- Block of a hydraulic sandwich valve: holds one counterbalance cartridge for line A and one for B, and passes P and two T straight through.
- Both faces, from the centre: M6 bolts (±27, ±23), P (0, -16.7), A (10.3, -1.6), B (-10.3, -1.6), T (±23.8, 9.5); ports 11.2 at most. Five O-rings 12.42 x 1.78 seal underneath.
- Each cartridge, by depth from its mouth: collar 26.9 mm to 7; thread M25 x 1, 9 to 16.5; land 22.9, 20.5 to 29; nose 17.9 to 50.6, then 16 to 55.6; moving head, 15 across, to 59.8. Seals at 2-5, 24-28 and 46-50.
- Oil: pilot at 21.6, from the opposite line's top port; own top port at 32-39; bottom port at the nose.
- 345 bar, 80 L/min, indoors.
- Height 55, width 70, length 165 at most.
- 1,500 a year.

Two cartridges nearly 60 mm deep and five fixed ports leave little steel, so the walls set the layout. The cavities enter from opposite ends. At y = -7 the 18.75 mm bore has 3.1 mm of wall to both the bolt hole and the T drilling. P passes between the noses with 2.9 mm of wall each side, which makes the body 135 long.

It is milled from C45 bar, and every passage is a straight drilling. An 8 mm slanted hole from each cavity's mouth reaches the top port and needs no plug, as the cartridge closes the mouth. A milled pouch takes off its feather edge. The 2.2 mm pilot lines are drilled before the cavities and meet them in eccentric undercuts; a 3 mm counterbore takes a plug in each.

Cones lead the seals into each smaller bore. Recesses 1.35 deep squeeze the face rings by 24%. The faces are ground and the body is blackened.

The model, in CadQuery:

```python
"""Body."""

from math import atan2, cos, degrees, radians, sin, tan
import cadquery as cq

CENTRE_L, CENTRE_W, HEIGHT, CENTRE_R = 77, 62, 50, 2
BODY_L, END_W, END_H, END_TOP_R, END_FOOT_R = 135, 57, 45, 8, 3
EDGE = 0.5
AXIS_Y, AXIS_Z_B, AXIS_Z_A = -7, HEIGHT / 2, 22.5  # cartridge B is on the left, A on the right and a little lower
BOLT_X, BOLT_Y, BOLT_D = 54, 46, 7.1
P, A, B, TA, TB = (0, -16.7), (10.3, -1.6), (-10.3, -1.6), (23.8, 9.5), (-23.8, 9.5)
PORT_D, PORT_DEPTH, THROUGH_D = 11.1, 6.5, 9.5
RECESS_D = 15.7
RECESS_DEPTH = 1.35
MOUTH_DEPTH = 2.5
DRILL_POINT = 140
LOAD_D, LOAD_DEPTH, LOAD_SHIFT = 9, 27, 1  # up to the cartridges' noses
A_DEPTH, B_DEPTH = 13, 11.5  # down to the slanted passages
P_DEPTH, P_LOW_D, P_LOW_DEPTH, P_LOW_SHIFT = 36, 8.5, 16, 1.25
T_DEPTH, T_SHIFT = 45, 0.75
SLANT_D, SLANT_L, SLANT_DROP, SLANT_RISE, SLANT_LEAN = 8, 63, 8, 27, 18  # from each cavity's mouth, through port 2 up to A or B
PILOT_D = 2.2
UPPER_Y, UPPER_Z, UPPER_SKEW, UPPER_RISE, UPPER_L = -23.4, 35.7, 13.5, 3.5, 80  # line B to the pilot of cartridge A
LOWER_Y, LOWER_Z, LOWER_L = -9.4, 7, 102  # line A to the pilot of cartridge B
LOBE_D, LOBE_W = 22, 3  # eccentric undercuts that take in the pilot drillings
PLUG_D = 3
PLUG_DEPTH = 4.5
MOUTH_D, SHOULDER = 27, 7  # 75 Nm presses the shoulder with 22 kN, 285 MPa; the oil lifts the cartridge with 20 kN at most
THREAD_D, THREAD_PITCH, THREAD_DEPTH, CORE_DEPTH = 25, 1, 18.5, 22.2
LAND_D, LAND_DEPTH = 23, 35
GALLERY_D, GALLERY_START, GALLERY_DEPTH = 26, 29, 34.5  # port 2
CLEAR_D, CLEAR_DEPTH = 18.75, 44.5  # the nose seal passes the slanted passage unsqueezed
POUCH_D, POUCH_SHIFT, POUCH_L = 16, 4.5, 10  # cuts away the slanted passage's feather edge: the body bears 210 MPa at most
NOSE_D, NOSE_DEPTH, FLOOR_D, FLOOR_DEPTH = 18, 57, 17.5, 59.7
CORE_D = THREAD_D - THREAD_PITCH
LEAD = 1 / tan(radians(30))  # length of a seal's lead-in cone for each mm of radius
CHAMFER = 0.3
END_B = cq.Plane((-BODY_L / 2, AXIS_Y, AXIS_Z_B), xDir=(0, -1, 0), normal=(-1, 0, 0))
END_A = cq.Plane((BODY_L / 2, AXIS_Y, AXIS_Z_A), xDir=(0, 1, 0), normal=(1, 0, 0))
SLANT_SIDE = cq.Vector(0, sin(radians(SLANT_LEAN)), cos(radians(SLANT_LEAN)))
SLANTS = [cq.Plane(end.origin - SLANT_SIDE * SLANT_DROP, normal=end.zDir - SLANT_SIDE * tan(radians(SLANT_RISE))) for end in (END_B, END_A)]
UPPER = cq.Plane((BODY_L / 2, UPPER_Y, UPPER_Z), normal=(1, -tan(radians(UPPER_SKEW)), -tan(radians(UPPER_RISE))))
LOWER = cq.Plane((-BODY_L / 2, LOWER_Y, LOWER_Z), normal=(-1, 0, 0))
PILOTS = [(UPPER, UPPER_L), (LOWER, LOWER_L)]


def point(d):
    """Length of a drill's point."""
    return d / 2 / tan(radians(DRILL_POINT / 2))


def turned(outline):
    """A turned shape about Z, from (diameter, z) corners."""
    corners = [(d / 2, z) for d, z in outline]
    return cq.Workplane("XZ").polyline(corners).close().revolve(360, (0, 0, 0), (0, 1, 0)).val()


def drilling(d, depth):
    """A blind hole with its point, down from z = 0."""
    return turned([(0, 0), (d, 0), (d, -depth), (0, -depth - point(d))])


def lobe(end, depth, pilot):
    """Undercut out to the far side of a pilot drilling: cavity, depth, width, cutter, and its centre in the cavity's frame."""
    start = end.toLocalCoords(pilot.origin)
    travel = (LOBE_W / 2 - depth - start.z) / pilot.zDir.dot(end.zDir)
    crossing = end.toLocalCoords(pilot.origin + pilot.zDir * travel)
    aim = cq.Vector(crossing.x, crossing.y, 0)
    return end, depth, LOBE_W, LOBE_D, aim - aim.normalized() * (LOBE_D / 2 - PILOT_D / 2 - CHAMFER)


LOBES = [lobe(END_A, CORE_DEPTH, UPPER), lobe(END_B, CORE_DEPTH, LOWER), lobe(END_A, GALLERY_DEPTH, LOWER)]
LOBES += [(end, CLEAR_DEPTH, POUCH_L, POUCH_D, end.toLocalCoords(end.origin + SLANT_SIDE * POUCH_SHIFT)) for end in (END_B, END_A)]
CAVITY = [(0, 0), (MOUTH_D + 2 * EDGE, 0), (MOUTH_D, -EDGE * LEAD), (MOUTH_D, -SHOULDER), (THREAD_D, -SHOULDER),
          (THREAD_D, -THREAD_DEPTH), (CORE_D, -THREAD_DEPTH), (CORE_D, -CORE_DEPTH),
          (LAND_D, -CORE_DEPTH - (CORE_D - LAND_D) / 2 * LEAD), (LAND_D, -GALLERY_START), (GALLERY_D, -GALLERY_START),
          (GALLERY_D, -GALLERY_DEPTH), (LAND_D, -GALLERY_DEPTH), (LAND_D, -LAND_DEPTH),
          (CLEAR_D, -LAND_DEPTH - (LAND_D - CLEAR_D) / 2 * LEAD), (CLEAR_D, -CLEAR_DEPTH),
          (NOSE_D, -CLEAR_DEPTH - (CLEAR_D - NOSE_D) / 2 * LEAD), (NOSE_D, -NOSE_DEPTH), (FLOOR_D, -NOSE_DEPTH),
          (FLOOR_D, -FLOOR_DEPTH), (0, -FLOOR_DEPTH - point(FLOOR_D))]
P_LOW = (P[0], P[1] - P_LOW_SHIFT)
LOAD_B, LOAD_A = [(x, y + LOAD_SHIFT) for x, y in (B, A)]
TANKS = [(x, y + T_SHIFT) for x, y in (TB, TA)]

cavity = turned(CAVITY)
block = (
    cq.Workplane(origin=(0, 0, HEIGHT / 2))
    .box(BODY_L, END_W, END_H)
    .edges("|X and >Z").fillet(END_TOP_R)
    .edges("|X and <Z").fillet(END_FOOT_R)
    .faces("<X or >X").edges().chamfer(EDGE)
)
body = (
    cq.Workplane()
    .box(CENTRE_L, CENTRE_W, HEIGHT, centered=(True, True, False))
    .edges("|Z").fillet(CENTRE_R)
    .faces("<Z or >Z").edges().chamfer(EDGE)
    .union(block)
    .faces(">Z").workplane(origin=(0, 0, 0))
    .rarray(BOLT_X, BOLT_Y, 2, 2).hole(BOLT_D)
)

top = cq.Workplane(origin=(0, 0, HEIGHT))
for d, depth, places in ((THROUGH_D, P_DEPTH, [P]), (THROUGH_D, PORT_DEPTH, [TB]), (PORT_D, PORT_DEPTH, [A, TA]),
                         (PORT_D, B_DEPTH, [B]), (LOAD_D, A_DEPTH, [LOAD_A])):
    body = body.cut(top.pushPoints(places).eachpoint(drilling(d, depth), True))

underside = cq.Workplane()
for d, depth in ((RECESS_D, RECESS_DEPTH), (PORT_D, MOUTH_DEPTH)):
    body = body.cut(cq.Workplane().pushPoints([P, A, B, TA, TB]).circle(d / 2).extrude(depth))
for d, depth, places in ((THROUGH_D, T_DEPTH, TANKS), (LOAD_D, LOAD_DEPTH, [LOAD_B, LOAD_A]), (P_LOW_D, P_LOW_DEPTH, [P_LOW])):
    upward = drilling(d, depth).rotate(cq.Vector(0, 0, 0), cq.Vector(1, 0, 0), 180)
    body = body.cut(underside.pushPoints(places).eachpoint(upward, True))

for mouth, length in PILOTS:
    body = body.cut(drilling(PILOT_D, length).moved(cq.Location(mouth)))
    body = body.cut(cq.Workplane(mouth).circle(PLUG_D / 2).extrude(PLUG_DEPTH, both=True))
for slant in SLANTS:
    body = body.cut(drilling(SLANT_D, SLANT_L).moved(cq.Location(slant)))
for end in (END_B, END_A):
    body = body.cut(cavity.moved(cq.Location(end)))
for end, depth, width, cutter, centre in LOBES:
    undercut = (
        cq.Workplane(end)
        .workplane(offset=-depth)
        .center(centre.x / 2, centre.y / 2)
        .slot2D(centre.Length + cutter, cutter, degrees(atan2(centre.y, centre.x)))
        .extrude(width)
    )
    body = body.cut(undercut)

result = body
```
